- Inner half of a replaceable push-in cartridge for 10 mm tube. It seals the tube, and seals itself in the housing. Depths run inward from the housing's end face.
- Housing bore: 15.5 mm at depth 10.4, coned to 14.4 mm at 12.0, then straight. A filter disc faces the part at 16.2.
- Retaining sleeve: 15.4 mm outside, with its shoulder at 5.2. Its 14.44 mm spigot enters the part and ends at 8.0. A snap bead of 14.64 mm lies at 5.9 to 6.5.
- Grip ring: 14.3 mm × 0.2 mm, lying on the spigot's end. Its teeth reach depth 9.7 and must be free to spread.
- Seals: O-rings 10 × 1.5 on the tube, 12 × 1.5 in the housing.
- At 21 bar, tube fitted, gas pushes the part against the sleeve's shoulder with 84.3 mm² × 2.1 MPa = 177 N.
- Dry, clean gas, 5 to 50 °C.
- 40,000 a year.

Two seals and a snap joint have to fit between a 10 mm tube and a bore that narrows from 15.5 to 14.4 mm, which leaves thin walls and grooves inside and out. A moulding would need a collapsing core for the inner grooves. Turned from stainless 303, which cuts freely, all seats come out of one chucking and run true to each other.

- **Seals:** the tube's groove is 12.4 mm in diameter and the outer one 12.0 mm at its root. Each leaves 1.2 mm for a 1.5 mm cord, a 20% squeeze. At the same depth the grooves would cut through each other, so the outer one sits deeper, behind a 0.7 mm land.
- **Tube:** a 30° cone leads it through the O-ring into a 10.2 mm bore, and a shoulder at 15.6 stops it.
- **Grip ring:** its floor at 8.25 leaves 0.05 mm of play. A 13 mm recess behind it gives the teeth room.
- **Mouth:** the bead's groove leaves a 0.35 mm wall. It carries 177 N / 16.5 mm² = 11 MPa, little for steel.

The part in build123d (millimetres):

```python
"""Cartridge body."""

from build123d import *

TUBE_BORE = 10.2
PASSAGE_D = 7
CARTRIDGE_D = 15.4
SEAL_BORE = 14.4
SPIGOT_D = 14.4
MOUTH = 5.2
GRIP_SEAT = 8
STEP = 10.4
TUBE_STOP = 15.6
NOSE = 16.2
TUBE_GROOVE, NOSE_GROOVE, GROOVE_W = 10.8, 13.5, 2  # for O-rings 10 x 1.5 and 12 x 1.5
TUBE_GROOVE_D, NOSE_GROOVE_D, BEAD_GROOVE, BEAD_GROOVE_D = 12.4, 12, 5.8, 14.7
GRIP_T = 0.2
GRIP_PLAY = 0.05
CUT = Mode.SUBTRACT


def turned(profile, mode=Mode.ADD, axis=Axis.Z):
    """Revolves a profile of (radius, place along the axis)."""
    with BuildSketch(Plane.XZ) as section:
        Polygon(*profile, align=None)
    return revolve(axis.location * section.sketch, axis, mode=mode)


CARTRIDGE_OUTSIDE = [(CARTRIDGE_D / 2, MOUTH), (CARTRIDGE_D / 2, STEP - 0.6), (SEAL_BORE / 2 - 0.1, STEP),
                     (SEAL_BORE / 2 - 0.1, NOSE)]
GRIP_FLOOR = GRIP_SEAT + GRIP_T + GRIP_PLAY
CARTRIDGE_INSIDE = [(SPIGOT_D / 2, MOUTH), (SPIGOT_D / 2, GRIP_FLOOR), (6.5, GRIP_FLOOR), (6.5, GRIP_SEAT + 1),
                    (TUBE_BORE / 2 + 0.4, TUBE_GROOVE - 0.9), (TUBE_BORE / 2, TUBE_GROOVE - 0.2),  # leads the tube in at 30 degrees
                    (TUBE_BORE / 2, TUBE_STOP), (4, TUBE_STOP), (4, NOSE)]


def groove(start, width, d1, d2):
    turned([(d1 / 2, start), (d2 / 2, start), (d2 / 2, start + width), (d1 / 2, start + width)], CUT)


with BuildPart() as body:
    turned(CARTRIDGE_OUTSIDE + CARTRIDGE_INSIDE[::-1])
    groove(BEAD_GROOVE, GROOVE_W, PASSAGE_D, BEAD_GROOVE_D)
    groove(TUBE_GROOVE, GROOVE_W, PASSAGE_D, TUBE_GROOVE_D)
    groove(NOSE_GROOVE, GROOVE_W, NOSE_GROOVE_D, CARTRIDGE_D)

result = body.part
```
